This pinion takes the drive from a servomotor to the wheel that rolls a robot's forearm. Distances run from the motor's mounting face.

- Motor shaft: 16 mm, ending at 30 mm, with an M5 thread in its end. Its key is 5 mm wide, stands 2 mm proud and lies from 9 to 23 mm.
- Wheel: module 2, 56 teeth, 13 mm wide, from 74 to 87 mm. The shafts are 76 mm apart.
- The motor goes in and out with the pinion on it, through a 48 mm hole.
- Torque 3.2 N·m rated and 9 N·m at peak, in both directions, at up to 4,000 rpm.
- It runs in grease, with small backlash, for the robot's life. Tooth flanks can't be ground.
- Yearly need: 1,000.

The centre distance settles the teeth: 2 × 76 / 2 − 56 = 20. The tip circle is 44 mm and passes the 48 mm hole. At peak the tooth force is 9 / 0.020 = 450 N, about 55 MPa at the root over 13 mm of face. Wear matters more, so it is 16MnCr5, hobbed and case-hardened, with only the bore ground.

The wheel lies 44 mm beyond the shaft's end, so the teeth sit on a long 28 mm shank. That is below the 35 mm root circle, so the hob runs out freely, and it leaves about 3.5 mm at the keyway's corners.

A 7 mm web inside the pinion meets the shaft's end. An M5 screw, reached through a 10 mm bore from the toothed end, pulls the web against it. This fixes the pinion lengthwise, while the key takes the torque.

In a plain bore the keyway would end blind at 26 mm, so a slotting tool would have nowhere to run out, and neither would the grinding wheel at the web. So the bore has a groove of 21.5 mm diameter from 26 to 30 mm, turned ahead of the slotting. It clears the keyway's corners, which lie on a 21 mm circle, and still leaves 3.25 mm of wall.

The part in CadQuery (millimetres):

```python
"""R pinion."""

import math
import cadquery as cq

LEAD_IN = 0.5
KEY_ROOM = 0.2
BACKLASH = 0.025
RUN_OUT = (21.5, -26)  # a groove between web and keyway, where the slotting tool and the grinding wheel run out

module, teeth = 2, 20
tip = module * (teeth + 2)
end = 87
face_width = 13
hub, bore = 28, 16
key_width, key_height, key_depth = 5, 5, 3


def polar(r, angle):
    return r * math.cos(math.radians(angle)), r * math.sin(math.radians(angle))


def half_tooth(module, teeth, r, backlash):
    """Half the angle of a 20 degree involute tooth at the radius r, in degrees."""
    pressure, pitch = math.radians(20), module * teeth / 2
    roll = math.acos(min(pitch * math.cos(pressure) / r, 1))
    return math.degrees((math.pi * module / 2 - backlash) / (2 * pitch) + math.tan(pressure) - pressure - math.tan(roll) + roll)


def flank(module, teeth, dedendum=1.25, backlash=BACKLASH):
    """Points (x, y) up one flank of a tooth gap that lies on +x, from the root to beyond the tip."""
    pitch = module * teeth / 2
    root, over = pitch - dedendum * module, pitch + 1.15 * module
    start = max(pitch * math.cos(math.radians(20)), root)
    radii = [root] * (start > root) + [start + (over - start) * (k / 5) ** 1.5 for k in range(6)]
    return [polar(r, 180 / teeth - half_tooth(module, teeth, r, backlash)) for r in radii]


outside = [
    (tip / 2 - LEAD_IN, -end),
    (tip / 2, -end + LEAD_IN),
    (tip / 2, face_width - end - LEAD_IN),
    (tip / 2 - LEAD_IN, face_width - end),
    (hub / 2, face_width - end),
    (hub / 2, -6 - LEAD_IN),
    (hub / 2 - LEAD_IN, -6),
]
inside = [
    (5 + LEAD_IN, -end),
    (5, -end + LEAD_IN),
    (5, -37),
    (2.75, -37),
    (2.75, -30),
    (RUN_OUT[0] / 2, -30),
    (RUN_OUT[0] / 2, RUN_OUT[1]),
    (bore / 2, RUN_OUT[1]),
    (bore / 2, -6 - LEAD_IN),
    (bore / 2 + LEAD_IN, -6),
]
gear = cq.Workplane("XZ").polyline(outside + inside[::-1]).close().revolve(360, (0, 0, 0), (0, 1, 0))

# Involute teeth, one of them on +x
left = flank(module, teeth)
right = [(x, -y) for x, y in left]
gap = (
    cq.Workplane("XY", origin=(0, 0, -end))
    .moveTo(*right[0])
    .lineTo(*left[0])
    .lineTo(*left[1])
    .spline(left[2:], includeCurrent=True)
    .lineTo(tip / 2 + module, 0)
    .lineTo(*right[-1])
    .spline(right[-2:0:-1], includeCurrent=True)
    .close()
    .extrude(face_width)
)
for k in range(teeth):
    gear = gear.cut(gap.rotate((0, 0, 0), (0, 0, 1), (k + 0.5) * 360 / teeth))

# Keyway
key_top = bore / 2 - key_depth + key_height
keyway = cq.Workplane("XY", origin=(0, 0, RUN_OUT[1])).box(
    key_top + KEY_ROOM, key_width, -6 - RUN_OUT[1], centered=(False, True, False)
)

result = gear.cut(keyway)
```
